We need the case for a frameless motor in a robot's shoulder joint. It holds the stator and the rear rotor bearing, and takes the motor's heat to the arm. Zero is the back of the end shield in front.

- End shield: centring boss 52 mm across and 1.2 mm high. Six screw tips on a 44 mm circle end just short of zero.
- Stator: 40 mm outside, 4.2 to 22.2 mm, bonded. Windings, 37 mm across, stand out 3.6 mm at both ends.
- Rear bearing: 18 × 4 mm from 23.5 mm, then a spring washer 0.8 mm high.
- The arm's bore is 54 mm; its ledge, bore 43 mm, presses at 3 mm. Through it pass four M2.5 screws (45, 160, 225, 315°) and a 3 mm pin (20°) on a 48 mm circle. Two M2 screws at 90 and 270° hold the case before that.
- Brake at 29.3 mm: two M2 on 24 mm, at 90 and 270°. Board carrier: foot at 28.3 mm, 29.4 mm bore, three M2 on 26 mm, at 60, 180 and 300°.
- Motor leads leave at 120°.

Torque 0.4 N m. 300 a year.

The air gap depends on stator and bearing being concentric, so both seats belong in one turned cup. 6061 conducts the motor's heat well into the arm, and black anodising protects it.

The stator slides into a 40.03 mm bore, with 0.03 mm for adhesive, up to a shoulder 0.8 mm wide. Behind that a room of 38.4 mm clears the windings. The wall is 1.3 mm, because the outside must pass the 43 mm ledge; at 42.6 mm it has 0.2 mm all round.

The 3 mm flange is gripped between end shield and ledge. Its skirt fits over the shield's boss, and a 0.5 mm recess inside clears the screw tips. The two M2 heads are countersunk, so the ledge lies flat.

The rear wall is 2.9 mm thick and takes the M2 threads for brake and carrier. The bearing sits in a boss that reaches forward under the windings, which saves length. A low 29.36 mm step centres the carrier. A slot 6 mm wide, open at the rim, lets the leads out.

The part in CadQuery (millimetres):

```python
"""Long motor case. Its z runs back from the joint's output face; the brief's zero, the back of the end shield, is at z = 44.5."""

import math
import cadquery as cq

EDGE = 0.3  # lead-in chamfer
SLIP = 0.04  # play of a spigot, off the shaft
BOND = 0.03  # play of a bonded seat
CLEAR = {1.6: 1.8, 2: 2.2, 2.5: 2.7, 3: 3.4}
SINK = 2.24  # ISO 10642 head, in thread diameters
CAP_Z, CAP_T = 4.3, 2
OUTPUT_Z = CAP_Z + CAP_T  # front of the crossed roller bearing
CLAMP_T = 1.5
TIP_ROOM = 0.5
BALL_OD, BALL_W, BALL_BOSS_D = 18, 4, 20.6  # bearing 6701, of clearance C3 for its tight seats; its bosses reach in under the windings
LIP_D, LIP_T, WAVE_H = 16, 1, 0.8  # bearing shoulders; working height of the wave washer
SHIELD_T = 4.2
CASE_FLANGE_T, CASE_SKIRT, STATOR_STOP, WINDING_GAP = 3, 1, 0.8, 0.6
CASE_ANGLES, MOUNT_ANGLES = (90, 270), (45, 160, 225, 315)
MOUNT_PIN_D = 3
MOUNT_PIN_ANGLE = 20
LEAD_SLOT = 6
REAR_PCD = 24
BRAKE_ANGLES = (90, 270)
BOARD_PCD = 26
BOARD_ANGLES = (60, 180, 300)
CARRIER_BORE = 29.4
CARRIER_PILOT = 1

# Long module, lifts the whole arm
d = 54  # outside
bearing_w = 8  # crossed roller bearing
cup_l = 24.5
tie = 3  # tie screws
tie_pcd = 44
stator_d = 40  # frameless motor
stack = 18
winding = 3.6
gap_d = 25.5
case_d = 42.6
mount_pcd = 48

cup_z = OUTPUT_Z + bearing_w + CLAMP_T
shield_z = cup_z + cup_l
case_z = shield_z + SHIELD_T
ledge_z = case_z + CASE_FLANGE_T
stack_z = case_z + WINDING_GAP + winding
rotor_l = stack + 1
rotor_z = stack_z + (stack - rotor_l) / 2
rear_ball_z = rotor_z + rotor_l + 0.8
wall_z = stack_z + stack + winding + WINDING_GAP
rear_z = rear_ball_z + BALL_W + WAVE_H + LIP_T
lead_r = (stator_d + gap_d) / 4
pilot_d = d - 2  # of the motor case on the end shield
MOTOR_ANGLE = 120


def polar(r, angle):
    return r * math.cos(math.radians(angle)), r * math.sin(math.radians(angle))


def circle_of(pcd, angles):
    """Places on a bolt circle, at the given angles."""
    return [polar(pcd / 2, angle) for angle in angles]


def half_section(*corners):
    """Profile to revolve about z, from corners (diameter, z) or (diameter, z, chamfer)."""
    spots, points = [cq.Vector(c[0] / 2, c[1]) for c in corners], []
    for k, corner in enumerate(corners):
        neighbours = (spots[k - 1], spots[(k + 1) % len(spots)])
        points += [spots[k] + (n - spots[k]).normalized() * corner[2] for n in neighbours] if len(corner) > 2 else [spots[k]]
    return cq.Workplane("XZ").polyline(points).close()


flange, bore, room, stop = d - 0.2, stator_d + BOND, stator_d - 2 * STATOR_STOP, stack_z + stack
skirt, step, tips = case_z - CASE_SKIRT, rear_z - CARRIER_PILOT, tie_pcd + CLEAR[tie]

case = half_section(
    (bore, case_z + TIP_ROOM, EDGE), (tips, case_z + TIP_ROOM), (tips, case_z), (pilot_d, case_z),
    (pilot_d, skirt, 0.2), (flange, skirt), (flange, ledge_z, EDGE), (case_d, ledge_z),
    (case_d, step, EDGE), (CARRIER_BORE - SLIP, step), (CARRIER_BORE - SLIP, rear_z, EDGE),
    (LIP_D - 1, rear_z), (LIP_D - 1, rear_z - LIP_T), (BALL_OD, rear_z - LIP_T), (BALL_OD, rear_ball_z, EDGE),
    (BALL_BOSS_D, rear_ball_z), (BALL_BOSS_D, wall_z), (room, wall_z), (room, stop), (bore, stop),
).revolve(360, (0, 0), (0, 1))

case = (
    case.copyWorkplane(cq.Workplane("XY", origin=(0, 0, ledge_z)))
    .pushPoints(circle_of(mount_pcd, MOUNT_ANGLES))
    .hole(CLEAR[2.5])
    .pushPoints([polar(mount_pcd / 2, MOUNT_PIN_ANGLE)])
    .hole(MOUNT_PIN_D)
    .pushPoints(circle_of(mount_pcd, CASE_ANGLES))
    .cskHole(CLEAR[2], SINK * 2, 90)
)

case = (
    case.copyWorkplane(cq.Workplane("XY", origin=(0, 0, rear_z)))
    .pushPoints(circle_of(REAR_PCD, BRAKE_ANGLES) + circle_of(BOARD_PCD, BOARD_ANGLES))
    .hole(2, rear_z - wall_z)
)

lead_slot = (
    cq.Workplane("XY")
    .box(10, LEAD_SLOT, rear_z - wall_z + 0.5, centered=(True, True, False))
    .edges("|Z")
    .fillet(1.6)
    .translate((lead_r + 4, 0, wall_z - 0.5))
    .rotate((0, 0, 0), (0, 0, 1), MOTOR_ANGLE)
)

result = case.cut(lead_slot)
```
